This plate carries a drone's motor at the end of its arm. Datum is the rotor's axis, x pointing outward. From below, two tube clamps hold the plate with M3 screws at x = −50 and −27, y = ±11.5 mm; the arm ends at x = −24. On top sits the motor: four M4 screws on a 36 mm circle, at 45° to the arm. Its shaft end and clip, 15 mm across, stick out 2.5 mm below its base. A cover closes against the underside. Its rim runs from x = −58 to 58 and is 62 mm wide, with a half-round outer end and 14 mm inner corners, and its M3 screws come up at (42, ±20) and (−10, ±25). The speed controller inside needs air. Thrust is 66 N, torque 2.5 N·m, and the motor sheds its heat here. We build 40 a year.

The motor stands beyond the arm's end, so the plate is a short cantilever. At the outer clamp's screws 66 N × 27 mm is 1.8 N·m. Over 62 mm less two 3.2 mm holes, at 3 mm thick, that is 21 MPa, so 6061 has plenty in hand. The 3 mm also gives the cover's screws six turns of M3 thread directly in the plate, without nuts.

The outline follows the cover's rim, so the plate doubles as its lid, and the larger area helps to shed the motor's heat.

A 16 mm hole clears the shaft's clip. A 44 × 10 mm slot across the plate, 26 mm outward, lets air through from the motor to the controller.

It is laser-cut, then drilled and tapped in a jig. The threads are masked when the plate is anodised.

The model, in CadQuery:

```python
"""Motor plate."""

from math import cos, radians, sin
import cadquery as cq

ROTOR_R = 830
MOTOR_PLATE_T = 3
M3_HOLE, M4_HOLE = 3.2, 4.3
CLAMP_PITCH = 23
MOTOR_CLAMPS = (780, 803)
POD_L = 116
POD_W = 62
POD_CORNER = 14
POD_NOSE = (POD_L - POD_W) / 2
BELLY_X = -10
POD_SCREWS = [(x, side * y) for x, y in ((42, 20), (BELLY_X, 25)) for side in (1, -1)]
SHAFT_OPENING, AIR_SLOT_X, AIR_SLOT = 16, 26, (44, 10)
MOTOR_PCD = 36


def circle_of(diameter, start=45):
    return [(diameter / 2 * cos(radians(a)), diameter / 2 * sin(radians(a))) for a in range(start, start + 360, 90)]


def clamp_holes(places, origin=0):
    return [(x - origin, side * CLAMP_PITCH / 2) for x in places for side in (-1, 1)]


def pod_outline():
    """Round at the outer end, with blunt corners at the inner one."""
    return (
        cq.Workplane("XY")
        .moveTo(POD_NOSE, -POD_W / 2)
        .threePointArc((POD_L / 2, 0), (POD_NOSE, POD_W / 2))
        .lineTo(POD_CORNER - POD_L / 2, POD_W / 2)
        .tangentArcPoint((-POD_CORNER, -POD_CORNER))
        .lineTo(-POD_L / 2, POD_CORNER - POD_W / 2)
        .tangentArcPoint((POD_CORNER, -POD_CORNER))
        .close()
    )


plate = pod_outline().extrude(MOTOR_PLATE_T)
plate = (
    cq.Workplane("XY")
    .add(plate.val())
    .pushPoints([(0, 0)])
    .circle(SHAFT_OPENING / 2)
    .cutThruAll()
    # lets air through from the motor to the controller
    .pushPoints([(AIR_SLOT_X, 0)])
    .slot2D(*AIR_SLOT, angle=90)
    .cutThruAll()
    .pushPoints(clamp_holes(MOTOR_CLAMPS, ROTOR_R))
    .circle(M3_HOLE / 2)
    .cutThruAll()
    .pushPoints(circle_of(MOTOR_PCD))
    .circle(M4_HOLE / 2)
    .cutThruAll()
    .pushPoints(POD_SCREWS)  # tapped M3
    .circle(3 / 2)
    .cutThruAll()
)

result = plate
```
